A wooden foot screws into the corner of a bed frame, and your part is what it screws into. Datum is the inside corner of rail and footboard. A steel angle, 4 mm thick with an 8 mm outside corner radius, runs 35 mm along one side and 36 mm along the other. Your part is welded to its lower edge. The foot's flat top is 8 mm below that edge, and its M8 stud, 10 mm long, stands 18 mm from both sides. Bolt heads start 13 mm above the foot's top. Each corner carries about 900 N, plus knocks when the bed is pushed. The left and right corners mirror each other. 40,000 a year, indoors.

The 8 mm between angle and foot is also one diameter of M8, so a solid 8 mm plate can hold the thread by itself. It needs no separate nut. The 10 mm stud then ends 2 mm above the plate, 3 mm short of the bolt heads.

In plan it is a quarter disc of 50 mm radius. Its two straight edges run past the ends of the angle's flanges, so there is plate under the whole weld. The corners are rounded to 8 mm, matching the angle's heel. The shape and the hole, 18 mm from both sides, are symmetrical about the diagonal, so one plate fits left and right.

S235 welds and taps well. The plate is blanked, drilled and tapped, and the thread is masked when the corner is coated.

The part in OpenSCAD (millimetres):

```openscad
// Foot plate.

$fn = 96;

M = 8;
HEAVY = 4;  // the steel angle's thickness
HEAVY_BEND = 4;  // and its inside bend radius
THICK_PLATE = 8;  // the tapped foot plate: one diameter of thread
FOOT_AT = 18;
FOOT_PLATE_R = 50;

eps = 0.01;

module quarter_disc(r) {
    intersection() {
        circle(r = r, $fn = 360);
        square(r);
    }
}

module plate() {
    corner_r = HEAVY_BEND + HEAVY;

    difference() {
        linear_extrude(THICK_PLATE)
            offset(r = corner_r)
                offset(delta = -corner_r)
                    quarter_disc(FOOT_PLATE_R);

        translate([FOOT_AT, FOOT_AT, -eps])
            cylinder(d = M, h = THICK_PLATE + 2 * eps);  // tapped M8
    }
}

plate();
```
